In a toy car's closed, greased wheel drive, an intermediate gear takes power from one pinion and passes it to the last wheel. Each car has two, which makes 200,000 a year.

The gear turns freely on a fixed steel pin of 2 mm. Let z = 0 be 0.2 mm above the pin's lower boss; the upper boss is at z 8.0. The driving pinion has 10 teeth of module 0.4, shifted +0.3, stands 11.2 mm away and covers z −1 to 3.8. This stage must reduce 4.6 times. The driven wheel has 42 teeth of module 0.5, shifted −0.3, stands 13.5 mm away and covers z 4 to 7.5. That stage must reduce 3.5 times. On the driven wheel's axis there is also a fixed spigot of radius 3.7 mm below z 5.3.

The last wheel gives at most 0.136 N m. Its top speed, without load, is 180 rpm.

Both ratios can sit in one piece: a 46-tooth wheel of module 0.4 and a 12-tooth pinion of module 0.5 above it. Moulding them together removes any joint that could slip.

The pinion is the loaded end. It passes 136/10.5 = 13 N over 3.5 mm of tooth, which bends the teeth with about 25 MPa at a form factor of 0.3. Moulded acetal bears that. Shifting the pinion out by 0.3 thickens its roots, and 1.5 mm of plastic remains round the bore.

The wheel is 3 mm wide. Its tips reach 9.5 mm, so they clear the fixed spigot by 0.3 mm. The pinion fills the rest of the height, and at 7.8 mm in all the gear has 0.4 mm of end play.

The gear turns at up to 630 rpm on plain plastic: a 2.1 mm bore on the 2 mm pin, with a small lead-in to find it.

The part in build123d (millimetres):

```python
"""Drive second gear."""

import functools
import math
from build123d import *

DRAFT = 1
MODULE, SHIFT, BACKLASH = 0.5, 0.3, 0.08
LAST_PINION_Z = 12
FINE_MODULE, FINE_WHEEL_Z = 0.4, 46  # the two fast stages of each wheel's drive
FACE = 3
LAYER = 4
END_PLAY = 0.2
PIN_D = 2
RUNNING = 0.1


def toward(point, length, angle):
    return point[0] + length * math.cos(math.radians(angle)), point[1] + length * math.sin(math.radians(angle))


CLUSTER_H = 2 * LAYER - END_PLAY


def rounds(points, d):
    with BuildSketch() as shape:
        with Locations(*points):
            Circle(d / 2)
    return shape.sketch


def prism(sketch, z0, z1, angle=DRAFT, mode=Mode.ADD):
    """The sketch drawn from z0 to z1, narrowing by the draft angle on its way."""
    base = Plane(origin=(0, 0, z0), z_dir=(0, 0, z1 - z0))
    solids = []
    for face in sketch.faces():
        with BuildPart() as one:
            extrude(face.moved(Pos(0, 0, z0)), abs(z1 - z0), dir=base.z_dir)
            if angle:
                draft([f for f in one.faces() if f.bounding_box().size.Z > 0.01], base, angle)
        solids += one.solids()
    return add(solids, mode=mode)


def bore(points, d, z0, z1, lead=0):
    """Straight holes from z0 to z1, with a lead-in at z0."""
    prism(rounds(points, d), z0, z1, 0, Mode.SUBTRACT)
    if lead:
        prism(rounds(points, d + 2 * lead), z0, z0 + math.copysign(lead, z1 - z0), 45, Mode.SUBTRACT)


@functools.cache
def teeth(count, module=MODULE):
    """Involute teeth of 20 degrees, one of them on +x; pinions are shifted out and wheels in."""
    shift, addendum = (SHIFT, 0.9) if count < 17 else (-SHIFT, 1.05)
    pitch, angle = module * count / 2, math.radians(20)
    base, tip, root = pitch * math.cos(angle), pitch + module * (addendum + shift), pitch - module * (1.25 - shift)

    def flank(r, way, k):
        roll = math.acos(min(base / r, 1))
        half = (math.pi / 2 + 2 * shift * math.tan(angle)) / count - BACKLASH / 4 / pitch + math.tan(angle) - angle - math.tan(roll) + roll
        return toward((0, 0), r, 360 * k / count + way * math.degrees(half))

    radii, edges = (base, (2 * base + tip) / 3, tip), []
    for k in range(count):
        edges += [
            Edge.make_line(flank(root, -1, k), flank(base, -1, k)),
            Edge.make_three_point_arc(*(flank(r, -1, k) for r in radii)),
            Edge.make_line(flank(tip, -1, k), flank(tip, 1, k)),
            Edge.make_three_point_arc(*(flank(r, 1, k) for r in radii[::-1])),
            Edge.make_line(flank(base, 1, k), flank(root, 1, k)),
            Edge.make_line(flank(root, 1, k), flank(root, -1, k + 1)),
        ]
    return Face(Wire(edges))


wheel = teeth(FINE_WHEEL_Z, FINE_MODULE)
pinion = teeth(LAST_PINION_Z)

with BuildPart() as gear:
    extrude(wheel, FACE)
    prism(pinion, FACE, CLUSTER_H, 0)
    bore([(0, 0)], PIN_D + RUNNING, 0, CLUSTER_H, 0.2)

result = gear.part
```
